- Keeps air from leaking in between a vacuum robot's dust bin and its hinged lid, so that the suction acts at the floor.
- The bin's rim is 1.3 mm wide along most of its length. With the lid shut, its top is 1.4 mm under the lid's flat inside.
- Seen from above, with the origin at the robot's centre, the bin is an arc of 160 mm radius, cut off at x = ±87.3 and at y = −51. The rim's outer edge runs 1.5 mm inside that line, but along the front it lies on it, and the rim is 2.8 mm wide there.
- At the rear the rim goes round a latch housing, 34.4 mm wide over the rim's outer edge, which reaches forward to y = −147.5.
- The lid's skirt begins 1.2 mm inside the bin's outline.
- Two light catches hold the lid, so the seal must not push hard.
- Opened every few days, in fine dust. 100,000 a year.

A gap of 1.4 mm under a lid with light catches calls for something soft. Foam 2 mm thick is squeezed by 0.6 mm, or 30%, which takes up small errors in rim and lid without much force.

The seal is one closed ring, cut from sheet on a steel-rule die. A ring has no butt joints to leak, and the die follows the notch round the latch as easily as the straight sides.

The band is 3.6 mm wide, though the rim is only 1.3 mm. It starts 1.4 mm inside the bin's outline, just clear of the lid's skirt, and runs inward well past the rim. The rim thus still lands on foam when the ring is glued slightly off its place, and the wider band has more area for the glue. It is glued to the lid, where it stays out of the dust as the bin is emptied.

The model, in CadQuery:

```python
"""Lid seal."""

import cadquery as cq

BODY_R = 160
GASKET_W = 3.6
BIN_X = 87.3
BIN_Y = -51
BIN_WALL = 2.8
RECESS_X = 16.5
RECESS_Y = -148.2
SEAL_T = 2


def rect(x0, x1, y0, y1):
    return (
        cq.Workplane("XY")
        .moveTo((x0 + x1) / 2, (y0 + y1) / 2)
        .rect(x1 - x0, y1 - y0)
        .extrude(SEAL_T)
    )


def bin_outline(less=0):
    return (
        cq.Workplane("XY")
        .circle(BODY_R - less)
        .extrude(SEAL_T)
        .intersect(rect(less - BIN_X, BIN_X - less, -170, BIN_Y - less))
        .edges("|Z")
        .fillet(max(2.5 - less, 0.8))
    )


def chamber_outline(less=0):
    """The inside of the bin at its rim, which goes round the latch's housing."""
    return bin_outline(BIN_WALL + less).cut(
        rect(-RECESS_X - 2 - less, RECESS_X + 2 + less, -170, RECESS_Y + 2 + less)
    )


def make_lid_seal():
    return chamber_outline(-1.4).cut(chamber_outline(GASKET_W - 1.4))


result = make_lid_seal()
```
